- Hinged root of a drone's folding arm. It closes like a door on a fixed block; 480 a year.
- Datum: centre of the block's face, x outward, y anticlockwise, z up. The face spans y = ±26.5, z = ±25.5, with a 25 mm mouth in its centre. The frame's plates lie above and below, at z = ±25.5, and reach out to x = 6.5; the flange must close between them.
- Pivot: vertical bush, 4.94 mm, at (0, -20.5). Friction plates leave z = -17.1 to 17.5 for the socket; the fork's room has radius 6.5.
- It folds 124 degrees clockwise and must stop on the block's side, y = -26.5.
- Lock: M4 screw along x at y = 29, z = 0, its washer seated at x = 9. Its 7 mm clip must keep the undone screw in, after 4.9 mm of travel.
- Tube: 25 x 23 mm, its axis through (6, 0, 0) and rising 4 degrees outward. It begins 2.1 mm behind that point and has a 2.5 mm hole in each side 21.5 mm beyond it. It must be replaceable.
- Leads with an XT60 plug pass through and must not be dragged along the tube.
- Load: 29.4 N up, 253 mm out.

Under thrust the flange presses on the block at its top and pulls away below. Its upper half is therefore solid, 6 mm thick, while a pocket lightens the lower half down to a 2 mm skin. A short conical spigot enters the mouth and carries the lead way into the block.

Powder-printed PA12 forms flange, knuckle and sleeve as one; the pivot bore is reamed in a jig. A ledge on the knuckle meets the block's side at 124 degrees.

The sleeve is 33 mm across and 31 mm long. It is slit underneath and pinched by an M3 screw, so the tube comes out again. The tube bears on a land at each end of its seat, and dog-point screws in its side holes stop it turning.

The lock's ear is 9 mm long, with a 4.2 mm guide and a recess for the clip. A 20 mm lead way passes the plug, and a cable tie round a small bar holds the leads.

The model, in FreeCAD:

```python
"""Arm socket."""

import FreeCAD as App
import Part
from FreeCAD import Vector
from math import cos, pi, radians, sin

WHEELBASE = 820
PLATE_T = 1.5
BAY_H = 51                          # between the plates
DIHEDRAL = 4                        # each arm rises outward
FOLD = 124                          # clockwise from above; up to here an arm clears its neighbours wherever they stand
M3_CLEAR = 3.4
M3_WASHER_ROOM = 7.4
M3_NUT_AF = 5.5
NUT_PLAY = 0.2
PLAY = 0.3                          # between printed faces that pass each other
LEAD_IN = 0.5
CLAMP_PLAY = 0.2                    # a tube in its clamp, before the screws are drawn up
CLAMP_GAP = 1.6                     # the slit of a clamp, likewise
PINCH_AT, PINCH_OFF = 5, 3          # the screw, from the mouth and from the tube
PINCH_R, PINCH_SLIT_L = 4.5, 18     # its lug and its slit
PINCH_W, TRAP_DEPTH = 14, 2.5       # between washer and nut
KEY_L = 4
KEY_HOLE_D = 2.5                    # through clamp and tube; the screw forms its thread in the nylon, which locks it
SOCKET_RELIEF = (12.5, 28.5, 2)
HINGE_R = 157                       # centre of the frame to the hinge face
BLOCK_HALF = 26.5
PIVOT = (0, -20.5)
KNUCKLE_R = 6
KNUCKLE_ROOM = KNUCKLE_R + 0.5
FORK_H = 38                         # between the lugs
MOUTH_D, MOUTH_R = 25, 1            # takes the socket's spigot and the motor leads, over round edges
BUSH_D = 5
BRAKE_T = PLATE_T
BRAKE_LIFT = 0.4
KNUCKLE_TOP = FORK_H / 2 - BRAKE_T
KNUCKLE_BOTTOM = BRAKE_LIFT - KNUCKLE_TOP
STOP_REACH, STOP_T = 9, 2.5         # the knuckle's ledge, which lies on the block's side when the arm is folded
LOCK_Y = 29
LOCK_BOSS_D = 13
EAR_L = 9
LOCK_PITCH = 0.7
LOCK_TURNS = 7
LOCK_GUIDE_D = 4.2                  # in the ear, which keeps the undone screw level
LOCK_WASHER_T = 0.5                 # DIN 137, pressed flat by the thumb screw, which it locks
LOCK_SEAT = EAR_L + LOCK_WASHER_T
CLIP_ROOM_D = 8
CLIP_AT = 11                        # head to groove
LOCK_TRAVEL = LOCK_TURNS * LOCK_PITCH
CLIP_ROOM_L = LOCK_SEAT - CLIP_AT + LOCK_TRAVEL
TUBE_D = 25
TUBE_L = 225
FLANGE_T, FLANGE_CORNER_R = KNUCKLE_R, 3
FLANGE_SKIN, FLANGE_POCKET_Y = 2, -8
SLEEVE_D, SLEEVE_L, SLEEVE_BLEND = 33, 31, 3.5
SLEEVE_RIB_W, SLEEVE_RIB_H, SLEEVE_RIB_R = 3, 1, 6   # along its top, sweeping up to the flange
SPIGOT_H, SPIGOT_PLAY = 2, 0.4
WIRE_WAY_D = 20                     # passes an XT60 plug
TIE_BAR_R, TIE_WAY = 2, (1.6, 2.8)  # a cable tie round this bar holds the leads to the arm, so that their slack goes back into the bay
SOCKET_KEY_AT = 21.5
TUBE_DROP = 18.5                    # motor face to tube axis
MOUNT_SEAT = -26                    # the tube's outer end, along the arm from the motor's centre
ROOT_R = HINGE_R + FLANGE_T
MOTOR_AT = (WHEELBASE / 2 - ROOT_R + TUBE_DROP * sin(radians(DIHEDRAL))) / cos(radians(DIHEDRAL))
TUBE_SEAT = MOTOR_AT + MOUNT_SEAT - TUBE_L
X, Y, Z = Vector(1, 0, 0), Vector(0, 1, 0), Vector(0, 0, 1)


def turned(x, y, angle):
    a = radians(angle)
    return x * cos(a) - y * sin(a), x * sin(a) + y * cos(a)


def polygon(points):
    return Part.Face(Part.makePolygon(points + points[:1]))


def line(a, b):
    return Part.LineSegment(a, b).toShape()


def bolt_room(width, hole_d, head_d):
    """Room for a bolt along z through so much plastic: a seat for its head at +z, and a trap for its nut at -z."""
    hole = Part.makeCylinder(hole_d / 2, width, Vector(0, 0, -width / 2))
    head = Part.makeCylinder(head_d / 2, PINCH_W, Vector(0, 0, width / 2))
    corner_r = (M3_NUT_AF + NUT_PLAY) / 2 / cos(pi / 6)
    corners = [turned(corner_r, 0, 30 + 60 * i) for i in range(6)]
    nut = polygon([Vector(x, y, -width / 2) for x, y in corners]).extrude(Vector(0, 0, -PINCH_W))
    return hole.multiFuse([head, nut])


def pinch_place(tube_d):
    """The screw of a pinch clamp whose mouth lies at z = 0 and opens toward +z, with its lug toward +x."""
    return App.Placement(Vector(tube_d / 2 + PINCH_OFF, 0, -PINCH_AT), App.Rotation(X, -90))


def pinch_lug(tube_d):
    back, z = -tube_d / 2 - PINCH_OFF, PINCH_W / 2
    a, b = Vector(back, -PINCH_R, z), Vector(0, -PINCH_R, z)
    c, d = Vector(0, PINCH_R, z), Vector(back, PINCH_R, z)
    outline = Part.Wire([line(a, b), Part.Arc(b, Vector(PINCH_R, 0, z), c).toShape(), line(c, d), line(d, a)])
    lug = Part.Face(outline).extrude(Vector(0, 0, -PINCH_W - TRAP_DEPTH))
    return lug.transformed(pinch_place(tube_d).toMatrix())


def tube_seat(tube_d, depth, relief):
    """A parallel bore with a lead-in at z = 0."""
    r = (tube_d + CLAMP_PLAY) / 2
    start, end, deep = relief
    points = [(0, -depth), (r, -depth),
              (r, -end), (r + deep, deep - end), (r + deep, -start - deep), (r, -start),
              (r, -LEAD_IN), (r + LEAD_IN, 0), (0, 0)]
    return polygon([Vector(x, 0, z) for x, z in points]).revolve(Vector(0, 0, 0), Z, 360)


def clamp_room(tube_d, depth, relief):
    """A pinch clamp's bore, its slit, and the room for its screw."""
    seat = tube_seat(tube_d, depth, relief)
    half, end = CLAMP_GAP / 2, CLAMP_GAP / 2 - PINCH_SLIT_L
    a, b = Vector(0, -half, end), Vector(0, half, end)
    c, d = Vector(0, half, PINCH_SLIT_L), Vector(0, -half, PINCH_SLIT_L)
    outline = Part.Wire([Part.Arc(a, Vector(0, 0, -PINCH_SLIT_L), b).toShape(), line(b, c), line(c, d), line(d, a)])
    slit = Part.Face(outline).extrude(Vector(tube_d / 2 + PINCH_OFF + PINCH_R + 1, 0, 0))
    screw = bolt_room(PINCH_W, M3_CLEAR, M3_WASHER_ROOM).transformed(pinch_place(tube_d).toMatrix())
    return seat.multiFuse([slit, screw])


TUBE_AXIS = App.Placement(Vector(FLANGE_T, 0, 0), App.Rotation(Y, -DIHEDRAL))   # its x runs outward, its z is up
SOCKET_MOUTH = TUBE_AXIS * App.Placement(Vector(SLEEVE_L, 0, 0), App.Rotation(Y, 90))

lug, seat, half_h = pinch_lug(TUBE_D), clamp_room(TUBE_D, SLEEVE_L - TUBE_SEAT, SOCKET_RELIEF), BAY_H / 2 - PLAY

flange = Part.makeBox(FLANGE_T, BLOCK_HALF - PIVOT[1], 2 * half_h, Vector(PIVOT[0], PIVOT[1], -half_h))
flange = flange.makeFillet(FLANGE_CORNER_R, [e for e in flange.Edges
                                             if abs(e.CenterOfMass.x - FLANGE_T) < 0.01
                                             and abs(e.CenterOfMass.y - BLOCK_HALF) < 0.01])
sleeve = Part.makeCylinder(SLEEVE_D / 2, SLEEVE_L + FLANGE_T / 2, Vector(-FLANGE_T / 2, 0, 0), X)
socket = flange.fuse(sleeve.transformed(TUBE_AXIS.toMatrix())).removeSplitter()
socket = socket.makeFillet(SLEEVE_BLEND, [e for e in socket.Edges
                                          if e.isClosed() and abs(e.CenterOfMass.x - FLANGE_T) < 0.01])

# Rib along the top of the sleeve
top, root, side = SLEEVE_D / 2 + SLEEVE_RIB_H, FLANGE_SKIN, -SLEEVE_RIB_W / 2
sweep_start = Vector(root + SLEEVE_RIB_R, side, top)
sweep_mid = Vector(root + SLEEVE_RIB_R * (1 - cos(pi / 4)), side, top + SLEEVE_RIB_R * (1 - sin(pi / 4)))
sweep_end = Vector(root, side, top + SLEEVE_RIB_R)
points = [sweep_end,
          Vector(root, side, top + SLEEVE_RIB_R + 0.5),
          Vector(0, side, top + SLEEVE_RIB_R + 0.5),
          Vector(0, side, 0),
          Vector(SLEEVE_L, side, 0),
          Vector(SLEEVE_L, side, top),
          sweep_start]
outline = Part.Wire([Part.Arc(sweep_start, sweep_mid, sweep_end).toShape()]
                    + [line(a, b) for a, b in zip(points, points[1:])])
rib = Part.Face(outline).extrude(Vector(0, SLEEVE_RIB_W, 0))
socket = socket.fuse(rib.transformed(TUBE_AXIS.toMatrix())).removeSplitter()

# Knuckle, with the ledge that ends the fold; above and below it lie the block's lugs
back = PLAY - KNUCKLE_ROOM
folded = [(back, 0), (back, -KNUCKLE_R), (-STOP_REACH, -KNUCKLE_R), (-STOP_REACH, -KNUCKLE_R - STOP_T)]
pivot = Vector(PIVOT[0], PIVOT[1], KNUCKLE_BOTTOM)
ledge = [(0, 0)] + [turned(x, y, FOLD) for x, y in folded] + [(FLANGE_T, STOP_REACH)]
knuckle_h = KNUCKLE_TOP - KNUCKLE_BOTTOM
knuckle = Part.makeCylinder(KNUCKLE_R, knuckle_h, pivot)
knuckle = knuckle.fuse(polygon([pivot + Vector(x, y, 0) for x, y in ledge]).extrude(Vector(0, 0, knuckle_h)))
socket = socket.fuse(knuckle.removeSplitter())
for z in (KNUCKLE_TOP, KNUCKLE_BOTTOM - half_h):
    socket = socket.cut(Part.makeBox(2 * KNUCKLE_ROOM, 2 * KNUCKLE_ROOM, half_h,
                                     Vector(PIVOT[0] - KNUCKLE_ROOM, PIVOT[1] - KNUCKLE_ROOM, z)))
socket = socket.removeSplitter()

# Spigot, which enters the block's mouth
spigot_r = MOUTH_D / 2 - SPIGOT_PLAY
socket = socket.fuse(Part.makeCone(spigot_r - LEAD_IN, spigot_r, SPIGOT_H, Vector(-SPIGOT_H, 0, 0), X))

# Ear of the lock, in which the screw's clip rides
lock = Vector(0, LOCK_Y, 0)
socket = socket.fuse(Part.makeCylinder(LOCK_BOSS_D / 2, EAR_L, lock, X)).removeSplitter()
socket = socket.cut(Part.makeCylinder(CLIP_ROOM_D / 2, CLIP_ROOM_L, lock, X))
socket = socket.cut(Part.makeCylinder(LOCK_GUIDE_D / 2, EAR_L + 1, lock, X))

# Pocket in the lower half of the stop face; the upper half takes the thrust, and is solid
pocket = Part.makeBox(FLANGE_T - FLANGE_SKIN,
                      BLOCK_HALF - FLANGE_CORNER_R - FLANGE_POCKET_Y,
                      half_h - FLANGE_SKIN - LOCK_BOSS_D / 2,
                      Vector(0, FLANGE_POCKET_Y, FLANGE_SKIN - half_h))
pocket = pocket.cut(Part.makeCylinder(SLEEVE_D / 2 + 1, FLANGE_T + 2, Vector(-1, 0, 0), X))
pocket = pocket.makeFillet(1, [e for e in pocket.Edges if e.BoundBox.XLength > 1])
socket = socket.cut(pocket)

# Tube clamp and its two key screws
socket = socket.fuse(lug.transformed(SOCKET_MOUTH.toMatrix())).removeSplitter()
socket = socket.cut(seat.transformed(SOCKET_MOUTH.toMatrix()))
key_l = TUBE_D + 2 * KEY_L + 1
keys = Part.makeCylinder(KEY_HOLE_D / 2, key_l, Vector(SOCKET_KEY_AT, -key_l / 2, 0), Y)
socket = socket.cut(keys.transformed(TUBE_AXIS.toMatrix()))

# Lead way, with a round edge and the tunnel for a cable tie
socket = socket.cut(Part.makeCylinder(WIRE_WAY_D / 2, SPIGOT_H + FLANGE_T, Vector(-SPIGOT_H, 0, 0), X))
socket = socket.removeSplitter()
socket = socket.makeFillet(MOUTH_R, [e for e in socket.Edges
                                     if isinstance(e.Curve, Part.Circle)
                                     and abs(e.Curve.Radius - WIRE_WAY_D / 2) < 0.01
                                     and e.Curve.Center.x < -0.01])
bar = Vector(0, -WIRE_WAY_D / 2, 0)
tunnel = Part.makeCylinder(TIE_BAR_R + TIE_WAY[0], TIE_WAY[1], bar, X)
tunnel = tunnel.cut(Part.makeCylinder(TIE_BAR_R, TIE_WAY[1], bar, X))
tunnel.rotate(bar, X, -90)          # its seams lie in the lead way
socket = socket.cut(tunnel)

sink_r = BUSH_D / 2 + PLAY
socket = socket.cut(Part.makeCylinder(BUSH_D / 2, FORK_H, pivot))
socket = socket.cut(Part.makeCone(sink_r, 0, sink_r, pivot))

result = socket.removeSplitter()
Part.show(result)
```
